- Carries purified nitrogen with up to 5% hydrogen from a gas panel back toward a heater.
- All at one height. Datum: the panel joint's centre, x to the left, y to the rear.
- Start: butt weld at (0, 0), facing the panel. End: butt weld to a tee at (1350, 992), arriving rearward.
- Both neighbours are 25.4 x 1.6 tube.
- Two straps hold it at x = 400 and x = 1,100, both on the line y = 160.
- Rated 14 bar, near room temperature.
- Clean enough for gas at parts per billion; every joint gets a helium leak test.
- Orbital welding heads need a straight end.
- Yearly need: 20.

The two ends and the strap line call for three straight legs of 160, 1,350 and 832 mm and two square bends. With bought elbows that would mean four more welds, each to be purged, inspected and leak-tested. One bent tube needs only the two end welds.

I keep the neighbours' 25.4 x 1.6 mm in 316L, so bores and walls match at the joints. Pressure hardly matters: 1.4 x 22.2 / 3.2 = 9.7 MPa.

The bend radius is 76 mm, three diameters, which a mandrel bender makes without flattening the tube. It leaves 84 mm straight at the short end for the welding head, and both straps sit on straight tube. The developed length is about 2,277 mm. The tube is electropolished after bending.

The model, in build123d:

```python
"""Stream return. The origin is the panel joint's centre, but x runs to the right here: the tee's end lies at (-1350, 992)."""

from math import sqrt
from types import SimpleNamespace as Sizes
from build123d import *

WIDTH = 2600
HEIGHT = 2700
BASE_H = 200
PAD_T = 40
SHEET = 2
BAY_D = 300
BAY_POST = 40
LINE = Sizes(d=101.6, wall=2.1, elbow=203, tee=105)
BRANCH = Sizes(d=50.8, wall=1.6, elbow=121, tee=73)
STREAM = Sizes(d=25.4, wall=1.6, tee=54, bend=76)
STREAM_TO_TAP = 50
MID_Y = 2480
COLUMN_PITCH = 1800
COLUMN_Y = (MID_Y - COLUMN_PITCH / 2, MID_Y + COLUMN_PITCH / 2)
LOW_Z = 400
TOP_Z = 2510
MAIN = Sizes(name="Main", tube=LINE, port=80, chamber=150, stroke=40, back=150, front=250, stub=40, wall=12, sunk=4, face=175,
             flange=200, flange_t=22, circle=176, bolts=6, bolt=12, bolt_l=40, spigot=10, neck=76, neck_bore=56, neck_top=265,
             nose=65, nose_pitch=2, nose_l=30, nut=(85, 12), gland=46, plug=128, plug_top=38, seal=122, bead=(116, 119), retainer=(108, 96),
             screw=10, screw_l=25, bellows=(52, 36), bellows_top=250, stem=25, collar=34, flats=(22, 18), bush=(32, 40),
             rod=16, rod_pitch=2, rod_hexagon=(24, 12), yoke=(130, 16, 15, 50), case=(280, 280), bolt_tap=21, rod_tap=28, screw_tap=15)
HEADER_X = 450
BURST_Z = TOP_Z - LINE.elbow - LINE.tee
VALVE_L = MAIN.back + MAIN.front
REGEN_X = HEADER_X + LINE.elbow + VALVE_L + LINE.tee
RELIEF_OUT = 125
REDUCER_L = 130
HEATER_RELIEF_UP, HEATER_RELIEF_OUT, HEATER_RELIEF_Z = 90, 80, 1950
HEATER_RELIEF_Y = COLUMN_Y[0] - STREAM.tee - HEATER_RELIEF_OUT
RELIEF_X = HEADER_X + RELIEF_OUT + BRANCH.elbow
PREHEATER = Sizes(d=168.3, wall=3.4, cone=100, rim=14, shell=1200, flange=280, flange_t=25, circle=241.3, bolts=8, bolt=20, lagged=330, bands=(400, 950))
PREHEATER_Z = LOW_Z + BRANCH.tee + PREHEATER.cone
PREHEATER_IN_Z = PREHEATER_Z + PREHEATER.shell - 80
COOLER_X = 2180
COOLER_R = BRANCH.elbow * sqrt(2)
DRAIN_AT = {"Long drain": (COOLER_X - COOLER_R / 2, MID_Y + COOLER_R / 2), "Short drain": (COOLER_X + COOLER_R / 2, MID_Y - COOLER_R / 2)}
DRAIN_STUB = 50
TRAP_L = 125
TRAP_Z = LOW_Z - DRAIN_STUB - TRAP_L
STREAM_X, STREAM_Y, STREAM_JOINT_Y, RETURN_X, RETURN_Z, STREAM_RISE = 2300, 560, 400, 950, 2120, 496
PLATE_T = 3
PLATE_Y = BAY_D - BAY_POST - PLATE_T
STREAM_OUT, TAP_OUT, HYDROGEN_X, HYDROGEN_TOP, ENTRY_Y = 40, 12.7, 2130, 1990, 170
SHUTOFF_L = 120
STREAM_MFC_L = 300
IN_LINE_L = 100
SMALL_PART_L = 70
HYDROGEN_MFC_L = 170
FLOW_SWITCH_Z = LOW_Z + STREAM_RISE + SHUTOFF_L + STREAM_MFC_L
MIX_Z = FLOW_SWITCH_Z + IN_LINE_L + STREAM.tee
HYDROGEN_END = HYDROGEN_TOP - 3 * SMALL_PART_L - HYDROGEN_MFC_L
CARRIER_T = 3
BULKHEAD_BELOW = 40
ROOF_Z = HEIGHT + SHEET
CUT = Mode.SUBTRACT


def inner(size):
    return size.d - 2 * size.wall


STREAM_AXIS_Y, TAP_AXIS_Y = (PLATE_Y - CARRIER_T - out for out in (STREAM_OUT, TAP_OUT))
ROUTES = {
    **{name: [(x, y, TRAP_Z), (x, y, BASE_H / 2), (WIDTH + PAD_T, y, BASE_H / 2)] for name, (x, y) in DRAIN_AT.items()},  # 1/2 inch tube ends
    "Relief loop": [(RETURN_X, HEATER_RELIEF_Y, RETURN_Z - STREAM.tee), (RETURN_X, HEATER_RELIEF_Y, HEATER_RELIEF_Z), (RELIEF_X, HEATER_RELIEF_Y, HEATER_RELIEF_Z),
                    (RELIEF_X, HEATER_RELIEF_Y, BURST_Z - HEATER_RELIEF_UP)],
    "Stream tube": [(HEADER_X, COLUMN_Y[0] - LINE.tee - REDUCER_L, LOW_Z), (HEADER_X, STREAM_Y, LOW_Z), (STREAM_X, STREAM_Y, LOW_Z), (STREAM_X, STREAM_JOINT_Y, LOW_Z)],
    "Panel tube": [(STREAM_X, STREAM_JOINT_Y, LOW_Z), (STREAM_X, STREAM_AXIS_Y, LOW_Z), (STREAM_X, STREAM_AXIS_Y, LOW_Z + STREAM_RISE - IN_LINE_L)],
    "Blend tube": [(STREAM_X, STREAM_JOINT_Y, RETURN_Z), (STREAM_X, STREAM_AXIS_Y, RETURN_Z), (STREAM_X, STREAM_AXIS_Y, MIX_Z + STREAM.tee)],
    "Stream return": [(STREAM_X, STREAM_JOINT_Y, RETURN_Z), (STREAM_X, STREAM_Y, RETURN_Z), (RETURN_X, STREAM_Y, RETURN_Z), (RETURN_X, HEATER_RELIEF_Y - STREAM.tee, RETURN_Z)],
    "Preheater feed": [(RETURN_X, HEATER_RELIEF_Y + STREAM.tee, RETURN_Z), (RETURN_X, MID_Y, RETURN_Z), (RETURN_X, MID_Y, PREHEATER_IN_Z),
                       (REGEN_X - inner(PREHEATER) / 2, MID_Y, PREHEATER_IN_Z)],
    "Hydrogen feed": [(HYDROGEN_X, TAP_AXIS_Y, HYDROGEN_TOP), (HYDROGEN_X, TAP_AXIS_Y, 2300), (HYDROGEN_X, ENTRY_Y, 2300), (HYDROGEN_X, ENTRY_Y, ROOF_Z - BULKHEAD_BELOW)],
    "Hydrogen link": [(HYDROGEN_X, TAP_AXIS_Y, HYDROGEN_END), (HYDROGEN_X, TAP_AXIS_Y, HYDROGEN_END - 40), (HYDROGEN_X, STREAM_AXIS_Y, HYDROGEN_END - 40 - STREAM_OUT + TAP_OUT),
                      (HYDROGEN_X, STREAM_AXIS_Y, MIX_Z), (STREAM_X - STREAM_TO_TAP, STREAM_AXIS_Y, MIX_Z)],
}
size = STREAM
route = ROUTES["Stream return"]

points = [Vector(p) - Vector(route[0]) for p in route]
with BuildPart() as p:
    with BuildLine() as path:
        FilletPolyline(*points, radius=size.bend)
    with BuildSketch(Plane((0, 0, 0), z_dir=points[1])):
        Circle(size.d / 2)
        Circle(inner(size) / 2, mode=CUT)
    sweep(path=path.wire())

result = p.part
```
